- Two bearers, 230 mm apart, support the water tank and the waste tank in the base of a care bed. 40 bearers a year.
- Each spans between two side rails whose inner faces stand 450 mm from the centreline. Its top is level with theirs.
- A 2 mm sheet tray lies on top. At the rear bearer it is fixed at ±432 mm by 4.2 mm tapping screws.
- The tanks stand on the tray side by side, each 410 mm wide and up to 27 kg full.
- Their drain taps pass through 50 mm holes in the tray, about midway between the bearers, and must stay clear.
- Load per bearer, with the tray's share: 300 N spread across the width.
- Leaks and wash water are possible.

Spread over 900 mm, 300 N makes a moment of only 34 N m, so this is a light beam. A 40 by 20 by 1.5 mm S235 tube, laid flat, has a section modulus of 1,100 mm³ and works at about 31 MPa. It sags 1.2 mm with both tanks full, which the tray follows without harm.

The broad side is up, so the thin tray rests on a 40 mm strip instead of an edge. At 230 mm spacing that still leaves 190 mm between the bearers for the taps.

The tube is sawn to 900 mm, drilled with two 3.3 mm pilots in the top wall at ±432 mm, and powder-coated with the welded frame. Both bearers are drilled alike, so they can't be swapped by mistake.

CAD program (OpenSCAD, mm):

```openscad
// Tank bearer.

$fn = 96;

TUBE = 40;
LIGHT_WALL = 1.5;
LEG_X = 470;
INNER_X = LEG_X - TUBE / 2;
TANK_BEARER_H = 20;
PAN_BOLT_X = 432;
PILOT = 3.3;  // for 4.2 tapping screws in steel
eps = 0.01;

module rounded_rectangle(w, h, r) {
    offset(r = r)
        square([w - 2 * r, h - 2 * r], center = true);
}

module tube_section(w, h, wall) {
    difference() {
        rounded_rectangle(w, h, 2 * wall);
        rounded_rectangle(w - 2 * wall, h - 2 * wall, wall);
    }
}

module cross_member(width, height, wall, hole_x, half = INNER_X) {
    difference() {
        rotate([90, 0, 90])
            linear_extrude(height = 2 * half, center = true)
                tube_section(width, height, wall);
        for (x = [-hole_x, hole_x])
            translate([x, 0, height / 2 - 2 * wall])
                cylinder(d = PILOT, h = 2 * wall + eps);
    }
}

cross_member(TUBE, TANK_BEARER_H, LIGHT_WALL, PAN_BOLT_X);
```
